- Makes an inverter draw its cooling air only from a wall vent, not from the warm bay round it.
- Datum: middle of the inverter's intake end, at the top of its mounting ear; x into the inverter, y aft, z up.
- Intake slots: 224 wide, z 13 to 87. The end face is 255 long and 100 high.
- Two M6 studs at x -11.5, y ±60, with nuts on top; the ear ends at x -23.5. It rests on a bar that runs from y -125 to 125 on the floor, which lies at z -13.
- Front wall at y -146; lid at z 217, with the end of a rack bolt at z 209 right over the web, at y -120. A cross partition meets the web at y 55.
- That partition rises from a deck whose underside is at z 120.7. The warm bay reaches on below the deck; the room above it has a wall vent of its own.
- Behind that partition, the mains inlet and its leads stand above z 119; only its earth lead runs down outside the web, and passes under the web's front end at z -6. Battery hardware starts at y 147, and in line with the web at y 157. There the battery is 100 high, and a bar on top of it, at x 53, shuts the way further in.
- Load: its own weight and vehicle shake.
- Dry, warm air.
- 300 a year.

It has to be a light wall that needs no fixings of its own. I fold 1.5 mm 5052-H32 into an L. The foot, 23.5 mm wide, lies on the inverter's ear under the two nuts that are there anyway. The web stands flat against the intake end.

A window of 224 x 74 mm matches the slots, so the inverter breathes from the vent's side. The web runs from y -142, 4 mm short of the front wall, to y 144, 3 mm short of the battery's hardware.

Ahead of the partition it is 206.5 mm high and stops about 11 mm below the lid and 2.6 mm below the rack bolt's end. Behind the partition it drops to 118 mm, just under the deck, so the inlet leads can cross.

The gaps spare the bulkhead any fitting to welded walls, but left bare they would leak too much. Toward the warm bay, 21 cm2 would stay open under the lid, 8 at the front wall, 13 beside the battery, 11 over the battery and 7 under the web's two ends. A low part that ended level with the inverter's top, at 100 mm, would add 18 under the deck. That makes 78 cm2, nearly half of the window's 166, and the inverter would draw warm air back in. So the low part goes up to 118 mm, and foam shuts the other gaps. Self-adhesive foam strip, 6 mm thick and 25 wide, is stuck on the web's vent side along the front edge, the tall top edge and the rear edge. It stands out past them by 2 mm more than the 4, 11 and 13 mm to wall, lid and battery, and gives way to the rack bolt's end. Foam blocks fill the 21 mm between battery and deck, from the rear strip to the bar at x 53, and the 13 mm down to the floor under the web's two ends, round the earth lead. The slit under the deck stays open: 3 mm by 89, under 3 cm2 or 2 % of the window. The blank is laser cut with its window and holes, then bent once.

The part in CadQuery (millimetres):

```python
"""Bulkhead. Stands round the inverter's intake, so that it draws only outside air. x = 0 lies on the inverter's end, z = 0 on its ear; y = 0 lies 180 aft of the end's middle."""

import cadquery as cq

CLEAR = {3: 3.4, 4: 4.5, 5: 5.5, 6: 6.6, 8: 9}  # clearance holes
FLOOR_T = 1.5
TUB_Z, TUB_H = 243, 231.8  # the lid lies on the wall's edge
FLOOR_Z = TUB_Z + FLOOR_T  # the floor's upper face
DECK_FRONT = -125
PARTITION_TOP = 464
EAR_T = 3
INVERTER_W = 367
INVERTER_L = 255
INVERTER_Y = -180
INVERTER_STUDS, INVERTER_EAR, INVERTER_SLOTS = (390, 120), 12, (224, 16, 90)  # pitches; the ears beyond the studs; field of air slots: width, from, to
FOOT_H = 10
INVERTER_Z = FLOOR_Z + FOOT_H
BULKHEAD_T, BULKHEAD_FRONT, BULKHEAD_REAR = 1.5, -322, -36  # foam strip bridges the gaps to wall, lid and battery
BULKHEAD_LOW_TOP = 375.5  # behind the partition, just under the deck


base, (width, low, high) = INVERTER_Z + EAR_T, INVERTER_SLOTS
stud = (INVERTER_W - INVERTER_STUDS[0]) / 2
ear_end, top = stud - INVERTER_EAR, PARTITION_TOP - base

bulkhead = (
    cq.Workplane("XZ", origin=(0, BULKHEAD_FRONT, 0))
    .polyline([
        (ear_end, 0),
        (0, 0),
        (0, top),
        (-BULKHEAD_T, top),
        (-BULKHEAD_T, BULKHEAD_T),
        (ear_end, BULKHEAD_T),
    ])
    .close()
    .extrude(BULKHEAD_FRONT - BULKHEAD_REAR)
)
bulkhead = (
    bulkhead
    .edges(cq.selectors.NearestToPointSelector((-BULKHEAD_T, (BULKHEAD_FRONT + BULKHEAD_REAR) / 2, BULKHEAD_T)))
    .fillet(BULKHEAD_T)
    .edges("|Y and >X and <Z")
    .fillet(2 * BULKHEAD_T)
)

# the mains inlet and its leads stand over it
inlet = (
    cq.Workplane("YZ", origin=(0, DECK_FRONT, BULKHEAD_LOW_TOP - base))
    .rect(INVERTER_L, TUB_H, centered=False)
    .extrude(-BULKHEAD_T)
)
slots = (
    cq.Workplane("YZ", origin=(0, INVERTER_Y, (low + high) / 2 - EAR_T))
    .rect(width, high - low)
    .extrude(-BULKHEAD_T)
    .edges("|X")
    .fillet(5)
)
studs = (
    cq.Workplane("XY", origin=(stud, INVERTER_Y, 0))
    .pushPoints([(0, -INVERTER_STUDS[1] / 2), (0, INVERTER_STUDS[1] / 2)])
    .circle(CLEAR[6] / 2)
    .extrude(BULKHEAD_T, both=True)
)

result = bulkhead.cut(inlet).cut(slots).cut(studs)
```
